- Joins a welding robot's shoulder to its elbow, 760 mm above. 1,500 a year.
- Datum: shoulder axis and robot's centre plane; x forward, y left, z up.
- Reducer outputs end at y −113. Shoulder: 160 diameter, ten M12 on a 124 circle (−28° to 68° in 24° steps, and opposite), 10 pin at 110°. Elbow: 114 diameter, eight M10 on 84 from 22.5°, 6 pin at 0°.
- Housings round both stand at y −105. Grease leaves through the outputs' centres.
- Two buffers, bore 29, y −105 to −81, at z 200 and 642.
- Harness clamps: M5 at x −30, z 266 and 486, y −208. Sheet guard: M5 at x −30, z 313 and 437, y −208; M6 at x 59, y −140, z 318 and 432. Bolt cap: 112 disc, M4 at z 760 ± 47, y −162.
- Conduits pass beyond y −214 along the waist, and come in to −168 over the elbow.
- 6 mm setting-gauge holes: z 152 inside, z 760 behind.
- Peak torque 3,060 N m at shoulder, 1,030 at elbow. Spatter, knocks.

The arm must be stiff in bending and in twist, because the forearm hangs beside it. That asks for a closed hollow section, so I sand cast it in ductile iron with 8 mm walls.

The waist is about 140 × 88 mm. Its section modulus is near 110 cm³, so 3,060 N m gives about 28 MPa. Stiffness rules, not strength.

The ends swell to bosses of 260 and 166 mm round the bolt circles. Both pads lie in one plane at y −108, so one set-up mills them and keeps the axes parallel. A 5 mm deep bore in each centres the reducer. The M12 bolts clamp 59 mm of iron; at 43 kN each and 0.15 friction they hold 4.0 kN m.

Three 64 mm windows on the inner side support the core and are plugged afterwards. The buffers press onto 30 mm posts cast on, with the wall behind them thickened to 15 mm. A pocket behind each pad leads the grease to a threaded outlet.

The part in FreeCAD (millimetres):

```python
"""Lower arm."""

import math
import FreeCAD as App
import Part
from FreeCAD import Vector

ARM = 760  # L to U
STOCK = 2.5  # machining stock on castings
DRAFT = 1.5
SLIP = 0.02  # play over a dowel
# thread: pitch, core, clearance hole, counterbore
METRIC = {4: (0.7, 3.3, 4.5, 8), 5: (0.8, 4.2, 5.5, 10), 6: (1, 5, 6.6, 11),
          8: (1.25, 6.8, 9, 15), 10: (1.5, 8.5, 11, 18), 12: (1.75, 10.2, 13.5, 20)}
POINT = 0.3  # length of a 118 degree drill point, in diameters


def plane(origin, x_dir, z_dir):
    return App.Placement(origin, App.Rotation(x_dir, z_dir.cross(x_dir), z_dir, "ZXY"))


def right(y, x=0, z=0):
    """Faces the robot's right (-y); its own x and y are the link's x and z."""
    return plane(Vector(x, y, z), Vector(1, 0, 0), Vector(0, -1, 0))


def left(y, x=0, z=0):
    return plane(Vector(x, y, z), Vector(1, 0, 0), Vector(0, 1, 0))


def front(x, y=0, z=0):
    """Faces forward; its own x and y are the link's y and z."""
    return plane(Vector(x, y, z), Vector(0, 1, 0), Vector(1, 0, 0))


def back(x, y=0, z=0):
    return plane(Vector(x, y, z), Vector(0, -1, 0), Vector(-1, 0, 0))


def shifted(at, x, y, z=0):
    """A plane moved along its own axes."""
    return at * App.Placement(Vector(x, y, z), App.Rotation())


def polar(r, angle):
    return r * math.cos(math.radians(angle)), r * math.sin(math.radians(angle))


def ring(circle, count, start=0):
    return [polar(circle / 2, start + 360 * k / count) for k in range(count)]


def placed(solid, at):
    """A solid drawn on XY, stood on a plane with its skin facing out."""
    if solid.Volume < 0:
        solid.reverse()
    solid.Placement = at
    return solid


def hull(circles, inset=0, z=0):
    """A wire of lines that touch the circles (x, y, r) in turn, anticlockwise; a negative r is a hollow."""
    discs = [(Vector(x, y, z), r - inset) for x, y, r in circles]
    following = discs[1:] + discs[:1]
    outs = []
    for (a, ra), (b, rb) in zip(discs, following):
        way = b - a
        outs.append(math.atan2(way.y, way.x) - math.acos((ra - rb) / way.Length))

    def on(centre, r, angle):
        return centre + Vector(r * math.cos(angle), r * math.sin(angle), 0)

    edges = []
    for (a, ra), (b, rb), out, after in zip(discs, following, outs, outs[1:] + outs[:1]):
        turn = (after - out) % (2 * math.pi)
        if rb < 0:
            turn -= 2 * math.pi
        start, end = on(a, ra, out), on(b, rb, out)
        edges.append(Part.LineSegment(start, end).toShape())
        edges.append(Part.Arc(end, on(b, rb, out + turn / 2), on(b, rb, after)).toShape())
    return Part.Wire(edges)


def slab(circles, at, height, inset=0, draft=0):
    """The hull of the circles, raised from a plane along its normal (against it, if the height is negative)."""
    if not draft:
        return placed(Part.Face(hull(circles, inset)).extrude(Vector(0, 0, height)), at)
    lean = abs(height) * math.tan(math.radians(draft))
    return placed(Part.makeLoft([hull(circles, inset), hull(circles, inset + lean, height)], True, True), at)


def spun(points, at):
    """A section (r, z) revolved about the normal of a plane."""
    section = [Vector(r, 0, z) for r, z in points]
    face = Part.Face(Part.makePolygon(section + section[:1]))
    return placed(face.revolve(Vector(0, 0, 0), Vector(0, 0, 1), 360), at)


def rod(d, at, start, end, draft=0):
    r = d / 2
    return spun([(0, start), (r, start), (r - abs(end - start) * math.tan(math.radians(draft)), end), (0, end)], at)


def seat_cut(at, face, bore, depth, edge=0.5):
    """A machined face of that diameter in a casting, with a chamfered bore stepping down from it."""
    return spun([(0, STOCK + 1), (face / 2, STOCK + 1), (face / 2, 0), (bore / 2 + edge, 0),
                 (bore / 2, -edge), (bore / 2, -depth), (0, -depth)], at)


def tapped(at, spots, d, thread, through=False):
    """Tapped holes into the metal behind a plane."""
    pitch, core = METRIC[d][:2]
    points = [(0, 0), (d / 2, 0), (d / 2, -thread)]
    if through:
        points.append((0, -thread))
    else:
        depth = thread + 3 * pitch
        points += [(core / 2, -thread), (core / 2, -depth), (0, -depth - POINT * core)]
    return [spun(points, shifted(at, x, y)) for x, y in spots]


def drilled(at, spots, d, depth, flat=False):
    """Holes into the metal behind a plane. depth: of their full diameter; flat: a counterbore."""
    points = [(0, 0), (d / 2, 0), (d / 2, -depth), (0, -depth - (0 if flat else POINT * d))]
    return [spun(points, shifted(at, x, y)) for x, y in spots]


class Screws:
    """A pattern of screws on a joint face, whose normal points to their heads. grip: what they clamp; sunk: their counterbore."""

    def __init__(self, joint, spots, d, length, grip, sunk=0):
        self.joint, self.spots, self.d = joint, spots, d
        self.length, self.grip, self.sunk = length, grip, sunk

    def clear(self):
        _, _, clear, sink = METRIC[self.d]
        mouth = shifted(self.joint, 0, 0, self.grip + self.sunk)
        sinks = drilled(mouth, self.spots, sink, self.sunk, flat=True) if self.sunk else []
        return sinks + drilled(shifted(self.joint, 0, 0, self.grip), self.spots, clear, self.grip + 0.5)

    def tapped(self, through=0):
        thread = through or math.ceil(self.length - self.grip + 1.5 * METRIC[self.d][0])
        return tapped(self.joint, self.spots, self.d, thread, bool(through))

    def bosses(self, d, height, draft=0):
        """Rods that reach from the joint face into the metal, one around each screw."""
        return [rod(d, shifted(self.joint, x, y), 0, -height, draft) for x, y in self.spots]


def dowel_ahead(joint, spot, d, length):
    """The hole that slips over a pin, in the piece ahead of the joint face."""
    r, depth = (d + SLIP) / 2, length / 2 + 1
    return spun([(0, 0), (r, 0), (r, depth), (0, depth + POINT * 2 * r)], shifted(joint, *spot))


def zero_hole(at, d=6, depth=8):
    """Each axis has one in either link. At home the two line up, and take the gauge by which its encoder is zeroed."""
    return drilled(at, [(0, 0)], d, depth)


# the reducers' output sides: carrier, screws and dowel (spot, diameter, length)
L_CARRIER, U_CARRIER = 160, 114
L_OUT_SPOTS = [polar(62, a + b) for a in (20, 200) for b in (-48, -24, 0, 24, 48)]
U_OUT_SPOTS = ring(84, 8, 22.5)
L_OUT_PIN, U_OUT_PIN = (polar(62, 110), 10, 24), ((42, 0), 6, 16)
ARM_FACE = -108  # where the lower arm's two pads lie
L_ZERO = 152  # height of the setting-gauge hole over the shoulder (L) axis
POST = 30
POST_FOOT = -106
POST_TIP = -80
L_POST, U_POST = 200, 118  # from their axes
L_BOSS, U_BOSS = 260, 166
ARM_OUTLINE = [(0, 0, L_BOSS / 2), (648, 390, -600), (649, 505, -600), (0, ARM, U_BOSS / 2), (-690, 292, -600)]
ARM_INNER, ARM_PARTING, ARM_WALL = -116, -140, 8
L_OUTER, WAIST_OUTER, U_OUTER = -185, -204, -165
ARM_SWELL = [(-90, -200, 10), (-90, 900, 10), (U_OUTER + 10, 900, 10), (U_OUTER - 150, 696, -150),
             (WAIST_OUTER + 250, 518, 250), (WAIST_OUTER + 400, 235, 400), (L_OUTER - 300, 50, -300), (L_OUTER + 10, -200, 10)]
ARM_WINDOWS = [(-12, 272), (-14, 400), (-14, 540)]  # the core's supports, on the inner side
ARM_WINDOW, ARM_POCKETS = 64, (84, 52)
L_PAD_SEAT = (left(ARM_FACE), 252, L_CARRIER, 5)
U_PAD_SEAT = (left(ARM_FACE, 0, ARM), 158, U_CARRIER, 5)
L_CARRIER_SCREWS = Screws(right(ARM_FACE - 5), L_OUT_SPOTS, 12, 80, 59, 20)
U_CARRIER_SCREWS = Screws(right(ARM_FACE - 5, 0, ARM), U_OUT_SPOTS, 10, 50, 36, 14)
POSTS = [left(POST_FOOT, 0, z) for z in (L_POST, ARM - U_POST)]
SCOOP = [(2, 160, 46), (-46, 90, 6), (54, 90, 6)]  # over the shoulder's bolts
SCOOP_FLOOR = (App.Placement(Vector(0, L_OUTER + 7, 160), App.Rotation(Vector(1, 0, 0), -5))
               * App.Placement(Vector(0, 0, -160), App.Rotation()) * right(0))
SCOOP_BOSSES = [(20, right(L_OUTER + 2, 12, 164), 8), (14, right(U_OUTER - 6, -22, 664), 6)]  # one in either scoop: diameter, top and height
ARM_PORTS = [(0, 0, L_OUTER), (0, ARM, U_OUTER + 3)]  # M8 grease outlets
CAP, CAP_SINK = 112, 3  # over the elbow's bolts
CAP_SCREWS = Screws(right(U_OUTER + CAP_SINK, 0, ARM), [(0, -47), (0, 47)], 4, 8, 1.9)
BOSS_SCREW = Screws(front(U_BOSS / 2 + 4, ARM_PARTING, ARM), [(0, 0)], 8, 12, 0)  # closes the thread for a lifting eye
WAIST_FACE = WAIST_OUTER - 4
WAIST_THICK = 1.9
WAIST_Z, WAIST_FRONT = 375, 61
WAIST_SCREWS = Screws(right(WAIST_FACE, 0, WAIST_Z), [(-30, z) for z in (-62, 62)], 5, 10, WAIST_THICK)  # under the conduits
WAIST_RESTS = [right(WAIST_FACE, 22, WAIST_Z + z) for _, z in WAIST_SCREWS.spots]  # the guard rests on these
WAIST_FRONT_SCREWS = Screws(front(WAIST_FRONT - WAIST_THICK, ARM_PARTING, WAIST_Z), [(0, z) for z in (-57, 57)], 6, 12, WAIST_THICK)
CLAMP_X, CLAMP_Z = -30, (246, 506)
CLAMP_SCREWS = Screws(right(WAIST_FACE), [(CLAMP_X, CLAMP_Z[0] + 20), (CLAMP_X, CLAMP_Z[1] - 20)], 5, 12, 4)


def arm_side(inset, inner):
    """The arm's outline, drafted both ways from the parting, under its swelling outer face."""
    side = slab(ARM_OUTLINE, right(ARM_PARTING), 80, inset, DRAFT)
    side = side.fuse(slab(ARM_OUTLINE, right(ARM_PARTING), ARM_PARTING - inner, inset, DRAFT))
    side = side.common(slab(ARM_SWELL, front(-200), 400, inset))
    crown = [e for e in side.Edges if e.BoundBox.YMax < ARM_PARTING - 5
             and not (isinstance(e.Curve, Part.Line) and abs(e.Curve.Direction.x) > 0.999)]
    side = side.makeFillet(17 - inset, crown)
    inner_face = max(side.Faces, key=lambda f: f.CenterOfMass.y)
    return side.makeFillet(6, inner_face.Edges)


def arm_skin():
    skin = arm_side(0, ARM_INNER)
    for at, face, _, _ in (L_PAD_SEAT, U_PAD_SEAT):
        skin = skin.fuse(rod(face - 8, at, -12, STOCK, 5))
    skin = skin.cut(slab(SCOOP, SCOOP_FLOOR, 30, draft=-10))
    skin = skin.cut(slab([(-8, 640, 22), (10, 682, 6), (-26, 682, 6)], right(U_OUTER - 3), 30, draft=-10))
    skin = skin.fuse([rod(d, top, 0, -height, -10) for d, top, height in SCOOP_BOSSES])
    skin = skin.fuse([rod(POST + 8, at, ARM_INNER - POST_FOOT - 1, POST_TIP - POST_FOOT, DRAFT) for at in POSTS])
    skin = skin.fuse(WAIST_FRONT_SCREWS.bosses(18, 15))
    skin = skin.fuse(BOSS_SCREW.bosses(26, 14, -10))
    skin = skin.cut(rod(CAP + 2, CAP_SCREWS.joint, 0, 8, -10))
    for screws in (WAIST_SCREWS, CLAMP_SCREWS):
        skin = skin.fuse(screws.bosses(16, 8, -10))
    return skin.fuse([rod(16, top, 0, -8, -10) for top in WAIST_RESTS])


def arm_room():
    room = arm_side(ARM_WALL, ARM_INNER - ARM_WALL)
    solid = [rod(166, right(0), 0, 220),
             rod(U_BOSS - 6, right(0, 0, ARM), 0, 220),
             slab(SCOOP, shifted(SCOOP_FLOOR, 0, 0, -ARM_WALL), 40, -ARM_WALL)]
    for low, high in ((L_ZERO, L_POST), (ARM - U_POST, ARM - 60)):  # a thicker wall under the posts
        solid.append(slab([(0, low, 26), (0, high, 26)], right(ARM_INNER), 15))
    solid.append(slab([(-8, 640, 30), (20, 700, 6), (-36, 700, 6)], right(U_OUTER + ARM_WALL - 3), 40))
    for z in (300, 460):  # ribs
        solid.append(Part.makeBox(200, 44, 7, Vector(-100, -220, z - 3.5)))
    for screws in (WAIST_SCREWS, CLAMP_SCREWS):
        solid += screws.bosses(16, 19)
    for piece in solid:
        room = room.cut(piece)
    for x, z in ARM_WINDOWS:
        room = room.fuse(rod(ARM_WINDOW, left(ARM_INNER, x, z), -ARM_WALL - 2, 30))
    return [room, rod(ARM_POCKETS[0], L_PAD_SEAT[0], -64, 30), rod(ARM_POCKETS[1], U_PAD_SEAT[0], -44, 30)]


def arm_holes():
    return dict(shoulder=L_CARRIER_SCREWS.clear(), elbow=U_CARRIER_SCREWS.clear(),
                dowels=[dowel_ahead(L_CARRIER_SCREWS.joint, *L_OUT_PIN), dowel_ahead(U_CARRIER_SCREWS.joint, *U_OUT_PIN)],
                guard=WAIST_SCREWS.tapped() + WAIST_FRONT_SCREWS.tapped(21) + CLAMP_SCREWS.tapped() + CAP_SCREWS.tapped() + BOSS_SCREW.tapped(),
                zero=zero_hole(left(ARM_INNER, 0, L_ZERO)) + zero_hole(back(-U_BOSS / 2, ARM_PARTING, ARM)),
                ports=[h for x, z, y in ARM_PORTS for h in tapped(right(y, x, z), [(0, 0)], 8, 15, True)])


arm = arm_skin()
for hollow in arm_room():
    arm = arm.cut(hollow)
arm = arm.cut([seat_cut(*L_PAD_SEAT), seat_cut(*U_PAD_SEAT)])
r, tip = POST / 2, POST_TIP - POST_FOOT
arm = arm.cut([spun([(r, 0), (r + 6, 0), (r + 6, tip + 1), (r - 2, tip + 1), (r, tip - 1)], at) for at in POSTS])
for holes in arm_holes().values():
    arm = arm.cut(holes)

result = arm.removeSplitter()
Part.show(result)
```
